The pilot's camera sits on the nose of a delivery drone, and it needs a housing. We build 200 a year.

Datum: the nose's flat face, midway between its two 3.4 mm mounting holes, which are 62 mm apart; z points forward. The flat is 90 mm wide. The screws are M3 x 35, with button heads in front and lock nuts behind the 2.5 mm nose wall.

The camera is a bought module, put in from behind. Its board is 35 x 22 mm, with 3.2 mm holes 28 mm apart, and its front face should lie at z 8. A 19 mm square body stands 9 mm off the board, and the 14 mm lens ends at z 27.5. The module's cable leaves through the nose behind it. Two thin aerial leads, 1.8 mm across, must come out underneath at x -12 and 8.

Expect rain, sun and the odd knock.

At 200 a year, with pillars and side holes inside a small shell, a mould with slides is hard to justify. I print it in PA12 powder and dye it dark.

The shell is open at the back, 88 mm wide, 35 mm high in the middle and 29 mm deep, with 2 mm walls that taper by 4° toward the front. The face is 4 mm thick, and its 14.4 mm lens opening flares to 19 mm to keep the edge out of the picture. The lens stays 1.5 mm behind the face, so a knock meets the housing first.

The two mounting pillars run the full depth to the nose. The screws therefore squeeze solid pillars and do not bend the shell, and their heads sink into 2 mm recesses. Two shorter pillars end at z 8 and take the module's screws from behind. The aerial leads leave through 2.4 mm holes in the lower wall. One flank carries a small round boss.

The printed shell alone would not keep rain off the camera's board: a 0.2 mm gap runs all round the lens, and a bare rim does not seal on the nose. Before the module goes in, its lens barrel therefore gets a 2 mm bead of neutral-cure silicone, which closes the gap from behind. The top and sides of the rim get the same bead against the nose. The bottom edge gets none, but it lies flat on the nose and would hardly drain, so a notch 3 mm square goes through the wall in its middle. The lower wall slopes down to it.

The model, in CadQuery:

```python
"""Camera housing."""

import cadquery as cq

CLEAR = {2: 2.4, 2.5: 2.9, 3: 3.4, 4: 4.5, 5: 5.5}
CAMERA_L = 29
CAMERA_WALL = 2
CAMERA_TAPER = 4
CAMERA_QUARTER, CAMERA_R, CAMERA_STEP_R = [(22, 17.5), (26, 15.5), (44, 14.5)], 8, 5  # the middle stands a step higher
CAMERA_SCREW_X, LENS_D, MODULE_EAR_X, MODULE_Z = 31, 14, 14, 8
CAMERA_BOSS_Z, CAMERA_BOSS_D, CAMERA_BOSS_L = 23, 8, 7
CAMERA_LEAD_X, CAMERA_LEAD_D = (-12, 8), 1.8
CAMERA_DRAIN = 3  # a square notch in the rim's bottom edge, which gets no silicone


def all_round(quarter):
    """A closed outline from its corners in the first quadrant, listed clockwise."""
    half = [*quarter, *((x, -y) for x, y in reversed(quarter))]
    return [*half, *((-x, -y) for x, y in half)][::-1]


CAMERA_SCREWS = [(s * CAMERA_SCREW_X, 0) for s in (1, -1)]
MODULE_SCREWS = [(s * MODULE_EAR_X, 0) for s in (1, -1)]
CAMERA_SEAT = CAMERA_L - 2


def camera_outline(inset):
    points = all_round(CAMERA_QUARTER)
    x, y = CAMERA_QUARTER[1][0] + 1, CAMERA_QUARTER[0][1] + 1
    sketch = (
        cq.Sketch()
        .polygon([*points, points[0]])
        .vertices(cq.selectors.BoxSelector((-x, -y, -1), (x, y, 1)))
        .fillet(CAMERA_STEP_R)
        .reset()
        .vertices(">X or <X")
        .fillet(CAMERA_R)
        .reset()
    )
    outline = cq.Workplane("XY").add(sketch.wires().vals()).toPending()
    return outline.offset2D(-inset) if inset else outline


housing = (
    camera_outline(0)
    .extrude(CAMERA_L, taper=CAMERA_TAPER)
    .faces(">Z")
    .edges()
    .fillet(1.2)
    .cut(camera_outline(CAMERA_WALL).extrude(CAMERA_L - 4, taper=CAMERA_TAPER))
)

screw_posts = cq.Workplane("XY").pushPoints(CAMERA_SCREWS).circle(4.5).extrude(CAMERA_L - 1)
cable_boss = (
    cq.Workplane("YZ", origin=(2.5 - CAMERA_QUARTER[-1][0], 0, CAMERA_BOSS_Z))
    .circle(CAMERA_BOSS_D / 2)
    .extrude(-CAMERA_BOSS_L)
)
module_posts = (
    cq.Workplane("XY", origin=(0, 0, MODULE_Z))
    .pushPoints(MODULE_SCREWS)
    .circle(3)
    .extrude(CAMERA_L - 1 - MODULE_Z)
)
housing = housing.union(screw_posts).union(cable_boss).union(module_posts)

housing = (
    housing.faces(">Z")
    .workplane()
    .cskHole(LENS_D + 0.4, LENS_D + 5, 90)
    .faces(">Z")
    .workplane()
    .pushPoints(CAMERA_SCREWS)
    .cboreHole(CLEAR[3], 6.4, CAMERA_L - CAMERA_SEAT)
)

module_holes = (
    cq.Workplane("XY", origin=(0, 0, MODULE_Z))
    .pushPoints(MODULE_SCREWS)
    .circle(2.3 / 2)
    .extrude(10)
)
lead_holes = (
    cq.Workplane("XZ", origin=(0, -CAMERA_QUARTER[0][1], 5))
    .pushPoints([(x, 0) for x in CAMERA_LEAD_X])
    .circle((CAMERA_LEAD_D + 0.6) / 2)
    .extrude(-4)
)
drain = cq.Workplane("XY", origin=(0, -CAMERA_QUARTER[0][1], 0)).box(
    CAMERA_DRAIN, 3 * CAMERA_WALL, CAMERA_DRAIN, centered=(True, True, False)
)

result = housing.cut(module_holes).cut(lead_holes).cut(drain)
```
